A cart's drive wheel hangs on a swing arm that rocks by up to 5 degrees either way, and this pin is its hinge. The arm has two bronze bushes of 12 mm bore, and measures 52 over their flanges. It sits between two lugs of a bent steel bracket, each 2.66 thick, with 52.6 between their inner faces. The outboard lug has a 12 mm eye and the inboard one an 8.1 mm eye.

Either bush may bring 1,400 N, about 9 mm from its lug. The lugs mustn't be squeezed together, or the arm would bind. The pin goes in from outboard, where there is room for a key but not for a spanner's swing. Mopped floors make it damp at times. 800 are needed a year.

A plain bolt would draw both lugs onto the arm. So the pin has a shoulder that stops against the inner face of the inboard lug, and its nut clamps that lug alone.

The shoulder is 55.5 long. The lug gap and the outboard lug add up to 55.26, so 0.24 stays free under the head and the bracket isn't squeezed. Its diameter is 11.95, which turns freely in the bushes. At 1,400 N x 9 mm the bending stress is about 75 MPa, low for C45.

The M8 thread is 15 long: enough for the lug and a locknut. At 10 N m the nut pulls with about 6 kN, which puts some 126 MPa on the shoulder's face.

The head is 16 across, to cover the eye, and has a 5 mm hexagon socket for the key. The pin is turned from bar, the socket is broached, and zinc plating keeps off rust.

The part in CadQuery (millimetres):

```python
"""Pivot pin. Its shoulder is drawn against one lug, so the bracket isn't squeezed; z = 0 is under the head."""

import math

import cadquery as cq

PLATE = 2.66
PIVOT_D, PIVOT_PLAY, PIVOT_THREAD, PIVOT_THREAD_L, PIVOT_HEAD, PIVOT_HEAD_H = 12, 0.05, 8, 15, 16, 6
FORK_GAP = 52.6
PIVOT_L = FORK_GAP + PLATE + 0.24


def half_section(points):
    """Half of a round piece as (diameter, z) points."""
    return cq.Workplane("XZ").polyline([(d / 2, z) for d, z in points]).close()


def flats(across, sides=6, z=0):
    return cq.Workplane("XY", origin=(0, 0, z)).polygon(sides, across / math.cos(math.pi / sides))


PIVOT_OUTLINE = [(PIVOT_HEAD - 1, -PIVOT_HEAD_H), (PIVOT_HEAD, 0.5 - PIVOT_HEAD_H), (PIVOT_HEAD, 0), (PIVOT_D - PIVOT_PLAY, 0), (PIVOT_D - PIVOT_PLAY, PIVOT_L - 0.3),
                 (PIVOT_D - PIVOT_PLAY - 0.6, PIVOT_L), (PIVOT_THREAD, PIVOT_L), (PIVOT_THREAD, PIVOT_L + PIVOT_THREAD_L - 1), (PIVOT_THREAD - 2, PIVOT_L + PIVOT_THREAD_L)]
PIVOT_KEY, PIVOT_KEY_L, PIVOT_PILOT, PIVOT_PILOT_L = 5, 4, 5.1, 5

pin = (
    half_section([(PIVOT_PILOT, -PIVOT_HEAD_H), *PIVOT_OUTLINE, (0, PIVOT_L + PIVOT_THREAD_L),
                  (0, PIVOT_PILOT_L - PIVOT_HEAD_H + 0.3 * PIVOT_PILOT), (PIVOT_PILOT, PIVOT_PILOT_L - PIVOT_HEAD_H)])
    .revolve(360, (0, 0, 0), (0, 1, 0))
    .cut(flats(PIVOT_KEY, z=-PIVOT_HEAD_H).extrude(PIVOT_KEY_L))
)

result = pin
```
